A window robot is lifted by a square knob on a hollow neck. This part is the knob's edge; it clamps the neck to the cover and holds the knob's cap. Heights are from the glass, radii from the knob's axis. "Square" means bowed sides, exponent 2.8.

- Neck: foot on the cover at z = 78.6, top edge at z = 102.6, half width 35.1; inside, half width 33.2 there and 32.3 at z = 100.8. Below, a 48 mm bore.
- Cover: four seats at z = 78.6, radius 21.3, at 45° to the sides. 2.2 × 9.5 mm thread-forming screws come up through 2.2 mm of cover.
- Cap: half width 34.2, resting at z = 105.2. Four hooks, 6 mm wide, stand at mid-side; arms at radius 22.25, barbs to 23.0, catching upward at z = 97.5.
- A motor of 35.8 mm stands on the axis, up to z = 104.
- Pull: 65 N away from the glass.
- 30,000 a year.

The rim has to carry 65 N down past a motor to seats 24 mm lower, so four slender posts run from its web almost to the cover, inside the neck's bore. Each takes 16 N on about 16 mm² of wall, some 1 MPa. They are cored from both ends, which keeps their walls thin enough to mould without sinks. Two ribs brace each post under the web. Posts as tall as the neck, 24.0 mm, wouldn't surely clamp it: a neck moulded 0.1 mm short would stay loose by that much once the posts were on their seats. So the posts and the mouths of their screw holes end at z = 78.8, 0.2 mm above the seats, and the screws draw the rim down on the neck first; over that short neck 0.1 mm is still free.

ABS, injection moulded, suits a visible grip. The rim is 71.6 mm wide, 0.7 mm proud of the neck all round, so the joint is hidden from above. A shallow web drops into the neck with about 0.4 mm of play and centres it. Under the web a round collar of 1.3 mm wall ends at z = 97.5, and the cap's hooks snap under that edge. The cap's own edge rests in a rebate 0.8 mm deep, whose floor is at z = 105.2.

The model, in build123d:

```python
"""Knob rim."""

from functools import cache
from math import cos, pi, radians, sin, tan
from build123d import *

DISH_Z = 78.6
KNOB_HALF = 35.8
KNOB_POWER = 2.8
RIM_Z = 102.6
CAP_Z = 105.2
CAP_HALF = 34.2


def polar(r, angle):
    return r * cos(radians(angle)), r * sin(radians(angle))


KNOB_SCREW_R = 21.3
KNOB_SCREWS = [polar(KNOB_SCREW_R, angle) for angle in (45, 135, 225, 315)]
HOOK_Z = 97.5
COLLAR_R = 22.6
PILOT = {2.2: 1.7, 2.6: 2, 2.9: 2.3}  # cored holes for the thread-forming screws
BOSS_D = {2.2: 4.6, 2.6: 5.4, 2.9: 6}
CORNER_R, ROOT_R = 0.7, 0.5  # inside the mouldings: where walls meet, and at the roots of ribs and bosses


def bar(start, end, width, round_ends=False):
    """A strip between two points."""
    run = Vector(end) - Vector(start)
    with BuildSketch() as sketch:
        with Locations(Pos((Vector(start) + Vector(end)) / 2) * Rot(0, 0, -run.get_signed_angle(Vector(1, 0), Vector(0, 0, 1)))):
            SlotCenterToCenter(run.length, width) if round_ends else Rectangle(run.length, width)
    return sketch.sketch


def prism(sketch, root, tip, draft=1):
    """A sketch drawn out from z = root to z = tip, narrowing by its draft."""
    face = sketch.faces()[0]
    face = face if face.normal_at().Z > 0 else -face
    solid = Solid.extrude_taper(face, (0, 0, abs(tip - root)), draft) if draft else Solid.extrude(face, (0, 0, abs(tip - root)))
    return Pos(0, 0, root) * (solid if tip > root else solid.mirror(Plane.XY))


def pins(places, root, tip, d, draft=1):
    """Round bosses or cored holes from z = root to their free end at z = tip, which is d across."""
    length, planes = abs(tip - root), [Plane((x, y, root), z_dir=(0, 0, tip - root)) for x, y in places]
    if not draft:
        return [Solid.make_cylinder(d / 2, length, plane) for plane in planes]
    return [Solid.make_cone(d / 2 + length * tan(radians(draft)), d / 2, length, plane) for plane in planes]


def pilots(places, mouth, end, screw):
    """Cored holes for thread-forming screws, with a lead-in."""
    way = 1 if end > mouth else -1
    return pins(places, mouth, end, PILOT[screw] - 0.08, 0.55) + pins(places, mouth, mouth + 0.4 * way, PILOT[screw] - 0.1, 45)


def at_level(edges, z):
    return edges.filter_by_position(Axis.Z, z - 0.01, z + 0.01).filter_by(Plane.XY)


def squircle_point(half_x, half_y, power, angle):
    r = (abs(cos(angle) / half_x) ** power + abs(sin(angle) / half_y) ** power) ** (-1 / power)
    return Vector(r * cos(angle), r * sin(angle))


def loop(points):
    return Wire([Edge.make_spline(points, periodic=True, parameters=list(range(len(points) + 1)))])


def squircle(z, half, power=KNOB_POWER, half_y=None):
    """A square with bowed sides: power 2 is a circle."""
    return Face(loop([squircle_point(half, half_y or half, power, k * pi / 24) + Vector(0, 0, z) for k in range(48)]))


def post_bores():
    return pins(KNOB_SCREWS, RIM_Z + 0.5, DISH_Z + 9, 2.4, 0.55)


@cache
def make_knob_rim():
    web_z, web_under = RIM_Z + 0.4, RIM_Z - 1.2
    post_z = DISH_Z + 0.2  # the posts end short of their seats, so that the screws clamp the neck first
    ribs = [prism(bar((KNOB_SCREW_R + 0.6, way * 1.7), (29.5, way * 6), 1.3), RIM_Z, HOOK_Z + 0.4) for way in (-1, 1)]
    with BuildPart() as rim:
        loft([squircle(RIM_Z, KNOB_HALF), squircle(CAP_Z, KNOB_HALF - 0.1), squircle(CAP_Z + 0.8, CAP_HALF + 0.7)], ruled=True)
        loft([squircle(CAP_Z, CAP_HALF + 0.1), squircle(CAP_Z + 1, CAP_HALF + 0.2)], ruled=True, mode=Mode.SUBTRACT)
        loft([squircle(web_z, CAP_HALF - 1), squircle(CAP_Z + 0.1, CAP_HALF - 0.8)], ruled=True, mode=Mode.SUBTRACT)
        # the web that centres it in the neck, the collar that the cap hooks under, and four screw posts, each with two ribs
        fillet(at_level(rim.edges(), web_z), 2 * CORNER_R)
        loft([squircle(web_under, 32.2), squircle(RIM_Z, 32.8)], ruled=True)
        add(pins([(0, 0)], RIM_Z, HOOK_Z, 2 * COLLAR_R + 2.6) + [place * rib for place in PolarLocations(0, 4, 45) for rib in ribs])
        fillet(at_level(rim.edges(Select.NEW), web_under), ROOT_R)
        add(pins([(0, 0)], HOOK_Z - 0.1, web_z + 0.1, 2 * COLLAR_R - 0.15, 0.7), mode=Mode.SUBTRACT)
        add(pins(KNOB_SCREWS, web_z, post_z, BOSS_D[2.2] + 0.3, 0.55))
        add(pilots(KNOB_SCREWS, post_z, DISH_Z + 9.5, 2.2) + post_bores(), mode=Mode.SUBTRACT)
    return rim.part


result = make_knob_rim()
```
